We need the lid of a small hinged glasses case. Take the origin at the centre of its outer top face, z toward the rim, y toward the hinge.

The base's rim, which it meets at z = 8, is 83 x 34 mm, with ends bowed to R45 and R5 corners. The hinge pin is 1.5 mm, along x at y = 17.8, z = 8. Base knuckles occupy x = -26.9 to -18.1, -8.9 to -0.1 and 11.4 to 17.9, and a coil spring sits at 6.6 to 11.4.

A catch plate 15.6 mm long, folded from 0.3 mm strip with a 0.15 inner radius, straddles the middle of the front rim and must lie flush with it. Two 0.8 mm dimples, at x = ±6 and 1.9 from the rim, hold it.

The lid stops at 92 degrees against the base's rear wall, 0.8 ahead of the pin and cut back 1.6. It takes 5 N at its front edge; a base stop 8.7 wide shares this. Pocket use; 200,000 a year.

The lid is drawn from 0.6 mm aluminium 5052-H32 and anodised. The base's rim fixes the plan; I choose a 4 mm floor radius, which leaves 4 mm of straight wall for the catch plate.

The front rim is notched 15.9 mm long and 0.45 mm deep. That takes the strip's 0.3 mm and its bend radius, so the plate does not hold the rims apart. Two 0.8 mm holes receive the dimples.

At the rear, three tabs alternate with the base's knuckles, at least 0.3 mm clear of them, and are curled to 1.6 mm for the pin. The middle one is only 6.4 mm wide, to leave the spring its room. It runs out straight for 1.6 mm and acts as the stop. The wall along the hinge is cut back 1.6 mm to clear the base as the lid swings.

Five newtons at 34.8 mm, shared over 6.4 + 8.7 mm of stops, bends the sheet to about 192 MPa. That is near yield, so I would test it first.

The part in FreeCAD (millimetres):

```python
"""Lid."""

import FreeCAD as App
import Part
from FreeCAD import Vector
from math import acos, atan2, cos, degrees, hypot, radians, sin, sqrt

LENGTH = 83
WIDTH = 34
LID_DEPTH = 8
END_R, CORNER_R, FLOOR_R = 45, 5, 4
WALL = 0.6
PLAY = 0.1  # round punched parts
LID_OPEN = 92
KNUCKLE_PITCH, KNUCKLE_L, KNUCKLE_R, CURL = 9, 8.7, 1.4, 300
KNUCKLE_X = [k * KNUCKLE_PITCH for k in (-1.5, 0.5, 2.5)]  # three on each shell; the lid's, turned over, fall between the base's
NOTCH_L, NOTCH_DEPTH = 56, 1.6
STOP_TAIL = 1.6  # each shell's middle knuckle runs out straight and stops the other shell's rear edge
STOP_CURL = LID_OPEN + degrees(atan2(NOTCH_DEPTH, KNUCKLE_R - WALL) - acos(KNUCKLE_R / hypot(NOTCH_DEPTH, KNUCKLE_R - WALL)))
HINGE_Y = WIDTH / 2 - WALL + KNUCKLE_R
SPRING_ROOM = 2.3
KEEPER_L = 15.6
KEEPER_T = 0.3
KEEPER_R = 0.15
KEEPER_NOTCH = KEEPER_L + 3 * PLAY
DIMPLE_X = 6
DIMPLE_Y = 1.9
DIMPLE_D = 0.8


def case_outline(inset=0):
    """Straight sides and bowed ends."""
    y = WIDTH / 2 - inset
    x = LENGTH / 2 - END_R + sqrt((END_R - inset) ** 2 - y**2)
    end = LENGTH / 2 - inset
    a, b = Vector(-x, -y, inset), Vector(x, -y, inset)
    c, d = Vector(x, y, inset), Vector(-x, y, inset)
    return Part.Wire([
        Part.LineSegment(a, b).toShape(),
        Part.Arc(b, Vector(end, 0, inset), c).toShape(),
        Part.LineSegment(c, d).toShape(),
        Part.Arc(d, Vector(-end, 0, inset), a).toShape(),
    ])


def tray(inset, top):
    """The solid that fills a shell, inset from its outer faces."""
    solid = Part.Face(case_outline(inset)).extrude(Vector(0, 0, top - inset))
    corners = [e for e in solid.Edges if e.BoundBox.ZLength > 1]
    solid = solid.makeFillet(CORNER_R - inset, corners)
    floor = [e for e in solid.Edges if all(abs(v.Z - inset) < 1e-4 for v in e.Vertexes)]
    return solid.makeFillet(FLOOR_R - inset, floor)


def knuckle(start, end, turn, tail):
    """A hinge tab curled around the pin, with an optional straight tail."""
    inner = KNUCKLE_R - WALL

    def point(y, z):
        """A point of the section, measured from the pin's axis."""
        return Vector(start, HINGE_Y + y, LID_DEPTH + z)

    def at(radius, turned, along=0):
        """A point on the curl, or further along its tangent."""
        a = radians(180 - turned)
        return point(radius * cos(a) + along * sin(a), radius * sin(a) - along * cos(a))

    outer_arc = Part.Arc(at(KNUCKLE_R, 0), at(KNUCKLE_R, turn / 2), at(KNUCKLE_R, turn))
    inner_arc = Part.Arc(at(inner, turn), at(inner, turn / 2), at(inner, 0))
    tip = [at(KNUCKLE_R, turn), at(inner, turn)]
    if tail:
        tip[1:1] = [at(KNUCKLE_R, turn, tail), at(inner, turn, tail)]
    foot = [at(inner, 0), point(-inner, -NOTCH_DEPTH), point(-KNUCKLE_R, -NOTCH_DEPTH), at(KNUCKLE_R, 0)]
    section = Part.Wire(
        [outer_arc.toShape()]
        + Part.makePolygon(tip).Edges
        + [inner_arc.toShape()]
        + Part.makePolygon(foot).Edges
    )
    return Part.Face(section).extrude(Vector(end - start, 0, 0))


def knuckles(beside_spring):
    """Where a shell's three knuckles begin and end."""
    return [(x - KNUCKLE_L / 2, x + KNUCKLE_L / 2 - SPRING_ROOM * (n == beside_spring)) for n, x in enumerate(KNUCKLE_X)]


LID_KNUCKLES = knuckles(1)

# the drawn tray, notched for the hinge
lid = tray(0, LID_DEPTH).cut(tray(WALL, LID_DEPTH))
lid = lid.cut(
    Part.makeBox(
        NOTCH_L, 4 * WALL, 2 * NOTCH_DEPTH,
        Vector(-NOTCH_L / 2, WIDTH / 2 - 2 * WALL, LID_DEPTH - NOTCH_DEPTH),
    )
)

for (start, end), (turn, tail) in zip(LID_KNUCKLES, ((CURL, 0), (STOP_CURL, STOP_TAIL), (CURL, 0))):
    lid = lid.fuse(knuckle(start, end, turn, tail))

# notch for the catch plate (the keeper) and holes for its dimples, through the front wall
keeper_h = KEEPER_T + KEEPER_R
lid = lid.cut(
    Part.makeBox(
        KEEPER_NOTCH, WALL, 2 * keeper_h,
        Vector(-KEEPER_NOTCH / 2, -WIDTH / 2, LID_DEPTH - keeper_h),
    )
)
for x in (-DIMPLE_X, DIMPLE_X):
    lid = lid.cut(
        Part.makeCylinder(DIMPLE_D / 2, WALL, Vector(x, -WIDTH / 2, LID_DEPTH - DIMPLE_Y), Vector(0, 1, 0))
    )

result = lid.removeSplitter()
Part.show(result)
```
